In the differential of an electric car's drive unit, four bevel pinions share the torque between two side gears.

- Each side gear is a straight bevel with 14 teeth, module 5, pressure angle 25°, face 17 mm and cone length 43.0 mm. Its axis crosses the pinion's at 90° in the common apex, which is the datum.
- The pinion turns on a fixed, hardened pin of 17.95 mm.
- A flat, hardened washer, 18.2 mm inside and 30 mm outside, takes the outward thrust. Its face lies 40.08 mm from the apex.
- Peak load, for 30 s and in both directions: 4,500 N m on the differential, which puts 20 kN on each of the pinion's two meshes.
- It turns on its pin only when the two wheels differ in speed.
- Splash oil near 100 °C; starts from -40 °C.
- 600,000 a year.

The cone length fixes the tooth count: 43.0 = 5/2 x √(14² + 10²), so the pinion has 10 teeth.

I forge it in 20MnCr5 with its teeth finished. At 600,000 a year the dies pay, and no tooth is cut. The tooth feet spread slightly, so that the forging leaves its die.

The bore is 18 mm, which gives 0.05 mm of play on the pin, and 16.8 mm long. Both meshes push the same way on the pin, so the pressure is 40,000/(18 x 16.8) = 132 MPa. Such a load at slow sliding needs a hard surface, so the part is case-hardened. Bore and back are then ground, as hardening distorts them.

The back is flat, 40 mm from the apex, and leaves 0.08 mm of end play. At 39 mm across it covers the whole washer. At the small end, 3.7 mm of metal remains between bore and tooth roots.

The model, in CadQuery:

```python
"""Differential pinion."""

import math
import cadquery as cq


def polar(radius, angle):
    return radius * math.cos(math.radians(angle)), radius * math.sin(math.radians(angle))


BEVEL_MODULE, SIDE_TEETH, PINION_TEETH, BEVEL_FACE, BEVEL_PRESSURE = 5, 14, 10, 17, 25
CONE_LENGTH, BEVEL_BACKLASH, BEVEL_FOOT = BEVEL_MODULE * math.hypot(SIDE_TEETH, PINION_TEETH) / 2, 0.2, 6
PINION_BACK = 40
CROSS_PIN_D = 18


def solid_of(profile):
    """A profile's body, closed to the axis at both ends."""
    corners = [(0, profile[0][1]), *profile, (0, profile[-1][1])]
    return cq.Workplane("XZ").polyline(corners).close().revolve(360, (0, 0, 0), (0, 1, 0))


def toothed(teeth, flank, level):
    """The outline of a gear with a tooth on +x; flank lists (radius, half of the tooth's angle) from root to tip."""
    root, tip = flank[0][0], flank[-1][0]
    wire = cq.Workplane("XY", origin=(0, 0, level)).moveTo(*polar(root, -flank[0][1]))
    for k in range(teeth):
        middle = 360 * k / teeth
        rise, fall = ([polar(r, middle + side * a) for r, a in flank] for side in (-1, 1))
        following = polar(root, middle + 360 / teeth - flank[0][1])
        wire = (
            wire.spline(rise[1:], includeCurrent=True)
            .threePointArc(polar(tip, middle), fall[-1])
            .spline(fall[-2::-1], includeCurrent=True)
            .threePointArc(polar(root, middle + 180 / teeth), following)
        )
    return wire.close().val()


def bevel_blank(teeth, mate, back):
    """Corners (radius, z) from the toe over the tips and the back cone to the thrust face; the apex is the origin."""
    cone, toe = math.atan2(teeth, mate), CONE_LENGTH - BEVEL_FACE
    corners = [(along * math.sin(cone) + above * math.cos(cone), along * math.cos(cone) - above * math.sin(cone))
               for along, above in ((toe, -3.5), (toe, 4), (CONE_LENGTH, 5), (CONE_LENGTH, -5.5))]
    return [*corners, (corners[-1][0] - 1, back)]


def bevel(teeth, mate, back):
    """Straight bevel teeth with one on +x. Their feet spread, so that they leave the forging die."""
    cone = math.atan2(teeth, mate)
    base = math.asin(math.sin(cone) * math.cos(math.radians(BEVEL_PRESSURE)))

    def unwound(angle):
        angle = max(angle, base)
        return math.acos(math.cos(angle) / math.cos(base)) / math.sin(base) - math.acos(math.tan(base) / math.tan(angle))

    half = math.pi / 2 / teeth - BEVEL_BACKLASH / (BEVEL_MODULE * teeth) + unwound(cone)
    angles = [cone + math.atan(height * BEVEL_MODULE / CONE_LENGTH) for height in (-1, -0.6, -0.25, 0.1, 0.45, 0.8)]
    flank = [(math.tan(a), math.degrees(half - unwound(a)) + (a == angles[0]) * BEVEL_FOOT / teeth) for a in angles]
    sections = [toothed(teeth, [(z * slope, width) for slope, width in flank], z) for z in (8, back + 1)]
    gear = cq.Workplane(obj=cq.Solid.makeLoft(sections, True))
    return gear.intersect(solid_of(bevel_blank(teeth, mate, back)))


def make_differential_pinion():
    cross_pin_hole = cq.Workplane("XY").circle(CROSS_PIN_D / 2).extrude(PINION_BACK)
    return bevel(PINION_TEETH, SIDE_TEETH, PINION_BACK).cut(cross_pin_hole)


result = make_differential_pinion()
```
